Fixed foot of a robot arm on a cutting cart. Datum: the insulating pad it stands on, and the upright joint axis.

- Four M8 bolts on a 170 circle at 45°, in insulating bushes: 10.8 body, 21 flange. Two 10 mm dowels at x ±83, standing up 9 mm. An O-ring in the pad, 140 × 2.5.
- The joint's output faces down at height 30: 115 diameter, twelve M5 threads on a 107 circle, and on the same circle, at the rear, a 4 mm dowel that stands out 6 mm. The drive above it is 135 diameter.
- The turning shoulder, 152 diameter, starts at height 80.5, over a 1 mm gap; its seal runs on this part at 140 diameter.
- Tilting load 840 N m.
- At the rear, 84 mm from the axis, a connector housing 72 × 50.8 is centred at height 26, with four M4 at 59 × 28. Its wires must reach the hollow joint.
- An earth lug and a cable clip inside, M4.
- IP67; 100 a year.

Everything that matters here is round and has to share one axis, so I turn it from 200 mm bar of 6061-T6, down to 190 mm across. A casting would need a pattern and would still be turned on the same faces.

It is a cup with a floor part way up. The floor is 8 mm thick with its face at height 30. Twelve M5 screws go up through it; tilting pulls 4 × 840 / (12 × 0.107) = 2.6 kN on the worst one, well under its preload. Under the floor is room for wires, earth screw and clip.

The rim on the pad is 31 mm wide and covers the O-ring. Each M8 bolt stands in a 22 mm wide pocket that opens outward, on 18 mm of metal, so its bush and washer slide in from the side.

The rear is milled flat at 84 mm. A 43 mm pocket gives the connector's wires room to bend, and an 18 mm hole takes them inside. It is painted on the outside only. The inside, the seal's track, the rim on the pad and the rear flat under the connector housing are masked: paint would insulate the earth lug, wear off under the seal and fill the joint's close fit.

CAD program (CadQuery, mm):

```python
"""Base."""

import cadquery as cq

BASE_R, BASE_H, BASE_BOLTS, BASE_SEAT, BASE_FLAT, HARNESS_Z = 95, 80, 85, 18, 84, 13
SEAM = 1
SEAM_R = 76  # the barrel's radius at the seam
EARTH_M = 4

# the drive of joint J1
DRIVE_R, SENSOR, OUT, GRIP, LINKS, PIN = 67.5, 57.3, 53.5, 8, 12, 4
LINK_CLEAR = 5.5
PROUD = 50

BASE_FACE = BASE_H - PROUD
PLUG_Z = 26
HOUSING_SCREWS = (59, 28)
HOUSING_M, HOUSING_DRILL, HOUSING_PITCH = 4, 3.3, 0.7
PLUG_POCKET = (43, 13)
BUSH_D = 11
BASE_PIN, BASE_PINS = (10, 24), [(-83, 0), (83, 0)]  # two insulating dowels set the arm on the deck
BASE_BORE = 30
BASE_EARTH = (-38, 0)
CLIP_SCREW = (16, 38)
BOLT_POCKET = 22

top, web = BASE_H - SEAM / 2, BASE_FACE - GRIP
rim, bore = SEAM_R - 1.5, DRIVE_R + 1
edge = 0.3

# A turned profile (r, z) with its square outer edges chamfered
profile = [
    (64, edge), (64 + edge, 0),
    (BASE_R - 0.5, 0), (BASE_R, 0.5),
    (BASE_R, 32),
    (rim, top - 4),
    (rim, top - 0.5), (rim - 0.5, top),
    (bore + edge, top), (bore, top - edge),
    (bore, BASE_FACE + 2),
    (SENSOR + edge, BASE_FACE + 2), (SENSOR, BASE_FACE + 2 - edge),
    (SENSOR, BASE_FACE),
    (BASE_BORE + edge, BASE_FACE), (BASE_BORE, BASE_FACE - edge),
    (BASE_BORE, web + edge), (BASE_BORE + edge, web),
    (64, web),
]
foot = cq.Workplane("XZ").polyline(profile).close().revolve(360, (0, 0, 0), (0, 1, 0))

# pockets over the deck bolts, and the flat at the rear
foot = foot.cut(
    cq.Workplane("XY", origin=(0, 0, BASE_SEAT))
    .polarArray(BASE_BOLTS + 10, 45, 360, 4)
    .slot2D(20 + BOLT_POCKET, BOLT_POCKET)
    .extrude(BASE_H)
)
foot = foot.cut(
    cq.Workplane("XY", origin=(0, BASE_FLAT, 0))
    .box(100, BASE_R + 1 - BASE_FLAT, BASE_H, centered=(True, False, False))
)

# screws, pin, clip and earth in the web
web_plane = cq.Workplane("XY", origin=(0, 0, web))
foot = foot.cut(web_plane.polarArray(OUT, 180 / LINKS, 360, LINKS).circle(LINK_CLEAR / 2).extrude(GRIP))
foot = foot.cut(web_plane.pushPoints([(0, OUT)]).circle(PIN / 2).extrude(GRIP))
foot = foot.cut(web_plane.pushPoints([CLIP_SCREW, BASE_EARTH]).circle(EARTH_M / 2).extrude(GRIP))

# deck bolts and dowels
deck = cq.Workplane("XY")
foot = foot.cut(deck.polarArray(BASE_BOLTS, 45, 360, 4).circle(BUSH_D / 2).extrude(BASE_SEAT))
foot = foot.cut(deck.pushPoints(BASE_PINS).circle(BASE_PIN[0] / 2).extrude(11))

# plug, harness and housing screws in the rear flat
rear = cq.Workplane("XZ", origin=(0, BASE_FLAT, PLUG_Z))
foot = foot.cut(rear.circle(PLUG_POCKET[0] / 2).extrude(PLUG_POCKET[1]))
foot = foot.cut(
    cq.Workplane("XZ", origin=(0, BASE_FLAT, HARNESS_Z + 1)).circle(18 / 2).extrude(BASE_FLAT - 61)
)
foot = foot.cut(rear.rarray(*HOUSING_SCREWS, 2, 2).circle(HOUSING_M / 2).extrude(11))
foot = foot.cut(rear.rarray(*HOUSING_SCREWS, 2, 2).circle(HOUSING_DRILL / 2).extrude(11 + 2 * HOUSING_PITCH))

result = foot
```
